Design the rotating top of an outrunner motor for a drone. It joins shaft, magnet ring and propeller hub, and must keep rain and grit from falling straight in. It also has to cool the motor: 30 to 40 W of heat in long hovers, with air free to enter from below.

Heights are from the upper bearing's top face:

- Bearing inner ring: 10.6 mm across. A spring washer on it needs 0.5 mm.
- Fixed bearing tube: 20 mm across, top at 0.
- Windings: up to 1.2 mm, between 19 and 29 mm radius.
- Magnet ring: 67 mm outside, 64.6 mm bore, top at 4 mm.
- Shaft: 8.02 mm seat, with a head 10 mm across and 1.5 mm thick whose top is at 9 mm.
- Propeller hub: sits at 9 mm, on two M3 screws 9 mm either side of the axis. Its M4 blade screws, 21 mm either side, stand out 0.5 mm below it.

Loads are 52 N of lift and 1.3 N m at 5,100 rpm. 18,000 a year.

Shaft bore, ring seat and hub face must run true to each other at 5,100 rpm, so the bell is turned from 6061-T6 bar and anodised.

The top is closed, so cooling air has to leave sideways. Twelve vanes, 4 mm thick, stand under the roof and make the bell a fan. The ways between them are milled 4.5 mm deep and run out at the rim. The magnet ring covers their lower 2 mm, which leaves outlets 2.5 mm high: 2.5 x (210 - 12 x 4) = about 400 mm². The roof over them thins to 1 mm at the rim.

In the middle the metal is 8 mm deep, which gives the M3 threads their length and the shaft a long press seat. A nose 10.2 mm across presses the spring washer on the inner ring only. A 2 mm spigot centres the magnet ring for gluing. The shaft's head lies in a recess, flush, so the hub seats flat. From 17 mm radius outward the top lies at least 1 mm lower, clear of the blade screws' ends.

CAD program (CadQuery, mm):

```python
"""Bell. z points up; the upper bearing's top face, the brief's zero, lies at z = 29 (BASE_TOP)."""

from math import radians, sin, tan
import cadquery as cq

LEAD_IN = 0.3
PAIR = (1, -1)
MOTOR_R = 33.5
BASE_TOP = 29
BEARING_BORE = 8
BEARING_SPLIT = 10.6
RING_BORE_R = 32.3
BELL_NOSE_Z = BASE_TOP + 0.5  # a wave washer under it preloads the bearings
BELL_BOSS_R, BELL_BOSS_Z, BELL_UNDER, BELL_LIP, BELL_EDGE, BELL_FLAT_R, BELL_TOP = 13, 30, 31, 33, 36.5, 16, 38
VANES, VANE_T, VANE_ROUND, VANE_TOP = 12, 4, 2.5, 35.5
SHAFT_HEAD_D = 10
SHAFT_HEAD_T = 1.5
HUB_SCREW_R = 9


def both_sides(point):
    return [(point[0], s * point[1]) for s in PAIR]


def lean(height, angle):
    return height * tan(radians(angle))


HUB_HOLES = [(s * HUB_SCREW_R, 0) for s in PAIR]
BELL_NOSE_R, BELL_RECESS_R = BEARING_SPLIT / 2 - 0.2, SHAFT_HEAD_D / 2 + 0.1
BELL_UNDERSIDE = [(BEARING_BORE / 2, BELL_NOSE_Z), (BELL_NOSE_R, BELL_NOSE_Z), (BELL_NOSE_R, BELL_BOSS_Z), (BELL_BOSS_R, BELL_BOSS_Z), (BELL_BOSS_R + 1, BELL_UNDER), (RING_BORE_R - LEAD_IN, BELL_UNDER),
                  (RING_BORE_R, BELL_UNDER + LEAD_IN), (RING_BORE_R, BELL_LIP), (MOTOR_R, BELL_LIP), (MOTOR_R, BELL_EDGE)]
BELL_CROWN = [(BELL_FLAT_R + 1, BELL_TOP - 1), (BELL_FLAT_R, BELL_TOP)]
BELL_RECESS = [(BELL_RECESS_R, BELL_TOP), (BELL_RECESS_R, BELL_TOP - SHAFT_HEAD_T), (BEARING_BORE / 2, BELL_TOP - SHAFT_HEAD_T)]


def air_way():
    """The corners of the wedge that, grown by VANE_ROUND, lies between two vanes."""
    half = 180 / VANES
    nose, end = (VANE_T / 2 + VANE_ROUND) / sin(radians(half)), MOTOR_R + 2 * VANE_ROUND
    return [(nose, 0)] + both_sides((end, lean(end - nose, half)))


bell = (
    cq.Workplane("XZ")
    .polyline(BELL_UNDERSIDE + BELL_CROWN + BELL_RECESS)
    .close()
    .revolve(360, (0, 0, 0), (0, 1, 0))
)

hub_holes = (
    cq.Workplane("XY", origin=(0, 0, BELL_NOSE_Z))
    .pushPoints(HUB_HOLES)
    .circle(3 / 2)
    .extrude(BELL_TOP - BELL_NOSE_Z)
)
bell = bell.cut(hub_holes)

way = (
    cq.Workplane("XY", origin=(0, 0, BELL_UNDER))
    .polyline(air_way())
    .close()
    .offset2D(VANE_ROUND)
    .extrude(VANE_TOP - BELL_UNDER)
)
for i in range(VANES):
    bell = bell.cut(way.rotate((0, 0, 0), (0, 0, 1), i * 360 / VANES))

result = bell
```
